- The outer grip plate on one side of a folding knife: metallic blue, comfortable in hand and pocket.
- Datum: pivot axis; z = 0 on the steel liner that it lies against.
- Liner edge, to be flush (x,y,radius): (-79.8,1.1,1.3) (-73.2,-9.9,1.3) (-53.8,-15.5,200) (-32.5,-17.7,3) (-19.3,-14.7,150) (5.2,-12.4,1.5) (11,-3,1.5) (5.5,7.8,18) (1.2,11.5,3) (-4.8,12.5,1.3) (-6.8,7,6.5) (-15.8,0.5,11.5) (-24.9,5,3) (-49.1,1.7,110) (-68.7,5.3,5) (-76.5,3.3,12).
- Pivot barrel Ø4.97 rises to z = 0.6. The pivot screw's head, Ø6.8 x 1.6, must bear on the scale and never on the barrel.
- M2x4 screws, heads Ø3.5 x 1.2, at (-32.5,-13.6) and (-70.3,-6.8). Their threads start at z = -0.2 and need 2 mm of engagement.
- A Ø2.5 pin at (1.74,-10.09) rises to z = 0.8.
- Drops, sweat, keys.
- The whole knife may weigh 120 g.
- 50,000 a year.

Ten facets, three stepped holes and a pocket would all have to be milled on each of 50,000 plates. Moulding from stainless 304 powder gives them straight from the tool. Polishing and a thin blue film follow. Steel is heavy, but the 120 g allows it.

The plate is 2.5 mm thick. Its inner face is flat, to lie on while it sinters. The facets fall away at 8° to 40° toward the edges, so no full-height corner meets the hand.

The pivot seat is 1.1 mm deep, so the head rests at z = 1.4, 0.8 mm above the barrel. The body screws' seats are 1.2 mm deep, which sinks their heads flush and leaves 2.5 mm of thread engaged.

Sintered length scatters. The far screw hole lies 70.6 mm from the pivot, where 0.3% is 0.2 mm, so the M2 holes are 2.4 mm. The pin's pocket is 3 mm wide and 1.1 mm deep, and touches it nowhere.

The model, in OpenSCAD:

```openscad
// Near scale.

$fn = 96;

SCALE_T = 2.5;
// corners: [x, y] or [x, y, radius]
BACK = [[-79.8, 1.1, 1.3], [-73.2, -9.9, 1.3], [-53.8, -15.5, 200], [-32.5, -17.7, 3], [-19.3, -14.7, 150], [5.2, -12.4, 1.5]];
NOSE = [[11, -3, 1.5], [5.5, 7.8, 18], [1.2, 11.5, 3]];
RECESS = [[-4.8, 12.5, 1.3], [-6.8, 7, 6.5], [-15.8, 0.5, 11.5]];
BELLY = [[-24.9, 5, 3], [-49.1, 1.7, 110], [-68.7, 5.3, 5], [-76.5, 3.3, 12]];
HANDLE = concat(BACK, NOSE, RECESS, BELLY);
SCREWS = [[-32.5, -13.6], [-70.3, -6.8]];
// crease, angle, width, blend
FACETS = [
    // belly
    [[[-11.5, 2], [-23.5, -2.7, 45], [-59.6, -2.8, 150], [-83, 1.4]], 13, 8.5, 6],
    // finger recess
    [[[-2.2, 14], [-4.8, 5.6, 10], [-15.3, -2.2, 13], [-27, 3.4]], 30, 3.5, 3],
    // rear back
    [[[-77, -7.9], [-54, -10.2, 200], [-24, -18.2]], 22, 4.5, 4],
    // front back
    [[[-42, -18.3], [-15, -10.8, 100], [8, -11]], 28, 3.5, 3],
    // butt slope
    [[[-69.5, 3], [-74.5, -10]], 8, 10, 2],
    // butt
    [[[-79.6, 4], [-70.2, -11.8]], 35, 2.5, 1],
    // butt corner
    [[[-66.5, 7], [-80.5, -1.8]], 30, 3.5, 1],
    // guard
    [[[4.5, 9.8], [-6.5, 11]], 30, 2, 1],
    // upper nose
    [[[11.1, -4.8], [5, 7.4, 18], [-0.6, 12.2]], 40, 1.2, 1],
    // lower nose
    [[[3.6, -13.6], [10.9, -1.6]], 40, 1.2, 1],
];
PIVOT_CLEAR_D = 5.1;
PIVOT_SEAT_D = 7;
PIVOT_SEAT_DEPTH = 1.1;
SCALE_HOLE_D = 2.4;  // takes up the scatter of a sintered scale's length
SCREW_SEAT_D = 4.2;
SCREW_SEAT_DEPTH = 1.2;
OPEN = -85;
SHOULDER = [12.6, 2.1];
STOP_D = 2.5;
STOP_REACH = 10.2;
STOP_POCKET_D = 3;  // in each scale, for the dowel's end
STOP_POCKET_DEPTH = 1.1;

SAG = 0.002;  // of the chords along an arc
EPS = 0.1;

// A corner turned about the origin.
function turned(corner, angle) = [
    corner.x * cos(angle) - corner.y * sin(angle),
    corner.x * sin(angle) + corner.y * cos(angle)
];

STOP_AT = turned([STOP_REACH, SHOULDER[1] - STOP_D / 2], OPEN);

function heading(from, to) = atan2(to.y - from.y, to.x - from.x);
function left(h) = [-sin(h), cos(h)];

// The arc at a corner, as points [x, y, heading].
function arc(corner, h, turn) =
    let (
        r = sign(turn) * corner[2],
        start = [corner.x, corner.y] - r * tan(turn / 2) * [cos(h), sin(h)],
        centre = start + r * left(h),
        steps = ceil(abs(turn) / (2 * acos(1 - SAG / corner[2])))
    )
    [for (k = [0:steps])
        let (hk = h + turn * k / steps, p = centre - r * left(hk))
        [p.x, p.y, hk]];

// The line through a list of corners, as points [x, y, heading].
function rounded(corners) =
    let (n = len(corners))
    [for (i = [0:n - 1])
        let (
            corner = corners[i],
            h_in = heading(corners[(i + n - 1) % n], corner),
            h_out = heading(corner, corners[(i + 1) % n]),
            turn = (h_out - h_in + 540) % 360 - 180
        )
        each (len(corner) > 2
            ? arc(corner, h_in, turn)
            : [[corner.x, corner.y, i == 0 ? h_out : h_in]])];

// What a facet leaves out of the plate: a section (distance to the left, height) carried along a path.
module swept(path, section) {
    line = rounded(path);
    outline = rounded(section);
    n = len(line);
    m = len(outline);
    points = [for (p = line, s = outline)
        let (side = s.x * left(p[2]))
        [p.x + side.x, p.y + side.y, s.y]];
    sides = [for (i = [0:n - 2], j = [0:m - 1])
        let (k = (j + 1) % m)
        [i * m + j, i * m + k, (i + 1) * m + k, (i + 1) * m + j]];
    first = [for (j = [m - 1:-1:0]) j];
    last = [for (j = [0:m - 1]) (n - 1) * m + j];
    polyhedron(points, concat([first, last], sides), convexity = 4);
}

module facet(crease, angle, width, blend) {
    top = SCALE_T + 0.01;
    swept(crease, [
        [1, top],
        [0, top, blend],
        [-width, top - width * tan(angle)],
        [-width, top + 1],
        [1, top + 1]
    ]);
}

// A counterbored hole through the scale, its seat sunk from the top.
module cbore_hole(d, seat_d, seat_depth) {
    translate([0, 0, -EPS])
        cylinder(d = d, h = SCALE_T + 2 * EPS);
    translate([0, 0, SCALE_T - seat_depth])
        cylinder(d = seat_d, h = seat_depth + EPS);
}

module near_scale() {
    difference() {
        linear_extrude(SCALE_T)
            polygon([for (p = rounded(HANDLE)) [p.x, p.y]]);
        for (f = FACETS)
            facet(f[0], f[1], f[2], f[3]);
        cbore_hole(PIVOT_CLEAR_D, PIVOT_SEAT_D, PIVOT_SEAT_DEPTH);
        for (at = SCREWS)
            translate(at)
                cbore_hole(SCALE_HOLE_D, SCREW_SEAT_D, SCREW_SEAT_DEPTH);
        translate([STOP_AT.x, STOP_AT.y, -EPS])
            cylinder(d = STOP_POCKET_D, h = STOP_POCKET_DEPTH + EPS);
    }
}

near_scale();
```
